This is the straight upper arm of a robot that carries 13 kg. It joins two spigots and must be stiff: under 275 N m of bending it may add no more than 0.3 mm of sag at the tool, about 850 mm from its middle. Peak bending is 550 N m.

Datum: the lower shoulder face, z = 0; the upper one is at z = 320.5. Both spigots are Ø127.9 and reach 30 mm in. Each has 12 radial M5 threads, the first at 15°, at z = 15 and z = 314, and a 5 mm key pin at 0°, 6.5 mm from its face, standing 3.5 mm out.

A sleeve with a Ø141.4 hole hides the lower screws. A rubber band, 13 wide, moulded with a Ø134.2 bore and Ø139.1 outside and stretched onto a Ø136 seat, covers the upper ones. Cables run inside. Coolant mist; 200 a year.

The upper end sets the wall: 4 mm under the screws, 2 mm for the band and 1 mm for the turned bore make 7 mm, where stiffness alone needs 3.6 mm. Drawn 6061 tube at Ø140 with a Ø126 bore has a second moment of 6.5 million mm⁴. It turns 275,000 × 320 / (69,000 × 6.5 million) = 0.0002 rad, or 0.17 mm at the tool. At the peak, the stress is 6 MPa in the plain length and about 10 MPa in the thinner upper end, before its screw holes.

Both ends are turned to Ø128 for 32 mm, so each spigot fits without touching the step behind it. Twelve countersunk M5 holes go through each end. At the top the outside drops to Ø136 over 13 mm, and the band, 2.4 mm thick once it is stretched on, stands 0.4 mm proud there. This leaves 4 mm of wall, of which the screw heads take 3, so it is the thinnest place.

A slot 5.02 mm wide and 10 mm deep in each end slides over its key pin and sets the angle. The slots go right through the wall. The band covers the upper one, but mist can reach the lower one through the sleeve's gap of 0.7 mm, and the spigot's play of 0.1 mm alone would let it creep on to the cables. So liquid gasket is brushed all round the lower bore, from 20 to 30 mm deep, before the tube goes on. There it seals behind the slot and the screw holes, and the spigot pushes any surplus into the 2 mm before the step. On the spigot itself it would be wiped into the screws' threads, which thread lock closes. The slots are milled, the holes drilled in a jig, and the tube is painted outside, with its bores, end faces, slots and countersinks masked: a coat of 0.05 mm would close the slots' play of 0.02 mm.

The part in CadQuery (millimetres):

```python
"""Arm tube."""

import cadquery as cq

UPPER_ARM = 523
LEAD_IN, EDGE = 0.5, 0.3
CLEAR = {2: 2.4, 2.5: 2.9, 3: 3.4, 4: 4.5, 5: 5.5, 6: 6.6, 8: 9, 10: 11}  # ISO 273
COUNTERSUNK_HEAD = 2.24  # x the thread, ISO 10642
SUNK = 0.1  # countersunk heads lie so far under a round face
LARGE_PORT, ELBOW_PORT = 100, 79
BAND_WIDTH = 13.5
ARM_KEY = (5, 10, 3.5, 6.5)
KEY_PLAY = 0.02
LARGE_FACE = LARGE_PORT + BAND_WIDTH
ARM_TUBE, ARM_BORE, ARM_BAND, SPIGOT_LENGTH = 140, 128, 13, 30
ARM_BAND_SEAT = 136
ARM_SCREWS, ARM_SCREW = 12, (5, 12)
ROOT_FLANGE = 10
ARM_LENGTH = UPPER_ARM - LARGE_FACE - ROOT_FLANGE - ELBOW_PORT


def slot_depth(key):
    return key[3] + key[0] / 2 + 1


def key_slot(key, d, z):
    """The slot for a key pin through the wall of a tube with bore d, from height z up."""
    return cq.Workplane(origin=(d / 2 - 1, 0, z)).box(10, key[0] + KEY_PLAY, slot_depth(key), centered=(False, True, False))


def countersunk(m, d, z, through):
    """Countersunk screw holes round a cylinder of diameter d, at height z."""
    face, r, head = d / 2, CLEAR[m] / 2, COUNTERSUNK_HEAD * m / 2 + SUNK
    tool = (
        cq.Workplane("XY")
        .polyline([(face + 0.2, 0), (face + 0.2, head + 0.2), (face + r - head, r), (face - through, r), (face - through, 0)])
        .close()
        .revolve(360, (0, 0, 0), (1, 0, 0))
        .translate((0, 0, z))
    )
    holes = [tool.rotate((0, 0, 0), (0, 0, 1), (k + 0.5) * 360 / ARM_SCREWS).val() for k in range(ARM_SCREWS)]
    return cq.Workplane("XY").newObject(holes)


outside, bore, seat, band = ARM_TUBE / 2, ARM_BORE / 2, SPIGOT_LENGTH + 2, ARM_LENGTH - ARM_BAND
band_seat = ARM_BAND_SEAT / 2
wall = (ARM_TUBE - ARM_BORE) / 2 + 0.5

tube = (
    cq.Workplane("XZ")
    .polyline([
        (bore + LEAD_IN, 0),
        (outside - EDGE, 0), (outside, EDGE),
        (outside, band - EDGE), (outside - EDGE, band),
        (band_seat, band),
        (band_seat, ARM_LENGTH - EDGE), (band_seat - EDGE, ARM_LENGTH),
        (bore + LEAD_IN, ARM_LENGTH), (bore, ARM_LENGTH - LEAD_IN),
        (bore, ARM_LENGTH - seat),
        (bore - 1 + EDGE, ARM_LENGTH - seat), (bore - 1, ARM_LENGTH - seat - EDGE),
        (bore - 1, seat + EDGE), (bore - 1 + EDGE, seat),
        (bore, seat),
        (bore, LEAD_IN),
    ])
    .close()
    .revolve(360, (0, 0, 0), (0, 1, 0))
)

# the band covers the upper slot; liquid gasket in the bore seals behind the lower one
for z in (0, ARM_LENGTH - slot_depth(ARM_KEY)):
    tube = tube.cut(key_slot(ARM_KEY, ARM_BORE, z))

result = (
    tube
    .cut(countersunk(ARM_SCREW[0], ARM_TUBE, SPIGOT_LENGTH / 2, wall))
    .cut(countersunk(ARM_SCREW[0], ARM_BAND_SEAT, ARM_LENGTH - ARM_BAND / 2, wall))
)
```
